This cover closes a box of air valves on the side of a machine's pedestal. Fitters take it off with one hand to reach the valves.

Datum: the box's centre on the pedestal's face.

- It fits over a fixed tray, 120.5 mm wide and 270 mm long outside.
- The tray's end flanges are 114.5 mm wide and stand 80 mm off the face at the top and 68 mm at the bottom. All lines pass through them or through the tray's back. At the top there is only a conduit elbow, M25, 45 mm off the face and 10 mm right of the centre.
- M4 threads in the tray's sides lie 69 mm above and below the datum, 18 mm off the face.
- Tubes inside reach 99 mm off the face, from 90 mm below the datum to 80 mm above it.
- It keeps out fingers, drips and falling sprues. It need not be sealed; the box holds only air and 24 V.
- 400 a year, painted to match the machine.

The tray already closes the back and, but for a 3.25 mm slot on each side of its flanges, the ends, so the cover needs two sides and a front. A U of 1.5 mm sheet, 124 mm wide outside, leaves 0.25 mm of play on each side for paint. Four 4.5 mm holes in the sides take the screws.

The front stands 101 mm off the pedestal, which just clears the tubes. The end flanges are lower, so the front bends back at 45° at both ends to meet them. These flaps are 116 mm wide. They leave gaps of about 2.5 mm beside the walls, widening to 4.5 mm at the bends, which saves welding the corners and still keeps fingers out.

The cover alone doesn't keep out drips: at the top, these gaps and the slots beside the tray's flange face upward. The tray's designer is therefore asked for a drip plate of 1.5 mm sheet on the top flange, clamped under the conduit elbow, 130 mm wide outside and reaching 106 mm off the face, 5 mm past the cover's front. Its sides turn down 10 mm, 1.5 mm outside the cover's walls, because a drop at a flat plate's edge could bridge the gap to the cover and creep in. The cover's top edges end 134 mm above the datum, 1 mm below the plate, so that it slides straight out.

The sheet's area is about 0.086 m². In 5052-H32 aluminium that is 0.35 kg, against 1 kg in steel, and it comes off with one hand. This temper bends at a 1.5 mm radius.

The part in FreeCAD (millimetres):

```python
"""Valve hood."""

import math

import FreeCAD as App
import Part
from FreeCAD import Vector

SHEET = 1.5
BEND_R = 1.5
CLEAR = {3: 3.4, 4: 4.5, 5: 5.5, 6: 6.6, 8: 9, 10: 11}
TRAY_W = 124
TRAY_L = 270
TRAY_DEEP = 101
TRAY_TOP = 80
TRAY_BOTTOM = 68
DRIP_PLAY = 1  # the hood slides out under the drip plate on the tray's top flange
SIDES = (-1, 1)

HOOD_SCREWS = [(k * 69, 18) for k in SIDES]


def outline(corners):
    """A face through corners (point, radius)."""
    places = []
    for i, (point, radius) in enumerate(corners):
        if not radius:
            places.append((point,))
            continue
        back = (corners[i - 1][0] - point).normalize()
        ahead = (corners[(i + 1) % len(corners)][0] - point).normalize()
        angle = back.getAngle(ahead) / 2
        reach = radius / math.tan(angle)
        middle = (back + ahead).normalize() * (radius / math.sin(angle) - radius)
        places.append((point + back * reach, point + middle, point + ahead * reach))
    edges = []
    for here, following in zip(places, places[1:] + places[:1]):
        if len(here) == 3:
            edges.append(Part.Arc(*here).toShape())
        edges.append(Part.makeLine(here[-1], following[0]))
    return Part.Face(Part.Wire(edges))


def folded(line, normal, thickness=SHEET, radius=BEND_R):
    """The section of a bent sheet: line is its outer face, and the metal lies to its left."""
    ways = [(b - a).normalize() for a, b in zip(line, line[1:])]
    near, far = [], []
    for i, (point, before, after) in enumerate(zip(line, [ways[0], *ways], [*ways, ways[-1]])):
        shift = normal.cross(before + after) * (thickness / (1 + before.dot(after)))
        bent = 0 < i < len(line) - 1
        near.append((point, radius + thickness if bent else 0))
        far.append((point + shift, radius if bent else 0))
    return outline(near + far[::-1])


def make_valve_hood():
    half, end, upper = TRAY_W / 2, TRAY_L / 2, TRAY_L / 2 - DRIP_PLAY
    top, bottom = upper - (TRAY_DEEP - TRAY_TOP - 1), -end + (TRAY_DEEP - TRAY_BOTTOM - 1)

    line = [(half, 1), (half, TRAY_DEEP), (-half, TRAY_DEEP), (-half, 1)]
    section = folded([Vector(x, -end, z) for x, z in line], Vector(0, -1, 0))
    hood = section.extrude(Vector(0, 2 * end, 0))

    side = [(-end, 0), (upper, 0), (upper, TRAY_TOP), (top - 2, TRAY_DEEP - 5), (top - 2, TRAY_DEEP + 1), (bottom + 2, TRAY_DEEP + 1), (bottom + 2, TRAY_DEEP - 5), (-end, TRAY_BOTTOM - 1)]
    profile = Part.Face(Part.makePolygon([Vector(-TRAY_W, y, z) for y, z in side + side[:1]]))
    hood = hood.common(profile.extrude(Vector(2 * TRAY_W, 0, 0)))

    width = half - SHEET - BEND_R - 1
    line = [(upper, TRAY_TOP + 1.5), (top + 0.5, TRAY_DEEP), (bottom - 0.5, TRAY_DEEP), (-end, TRAY_BOTTOM + 1.5)]
    section = folded([Vector(-width, y, z) for y, z in line], Vector(1, 0, 0))
    hood = hood.fuse(section.extrude(Vector(2 * width, 0, 0))).removeSplitter()

    # each drill goes through both side walls
    drills = [Part.makeCylinder(CLEAR[4] / 2, TRAY_W + 2, Vector(-half - 1, y, z), Vector(1, 0, 0)) for y, z in HOOD_SCREWS]
    return hood.cut(drills)


result = make_valve_hood()
Part.show(result)
```
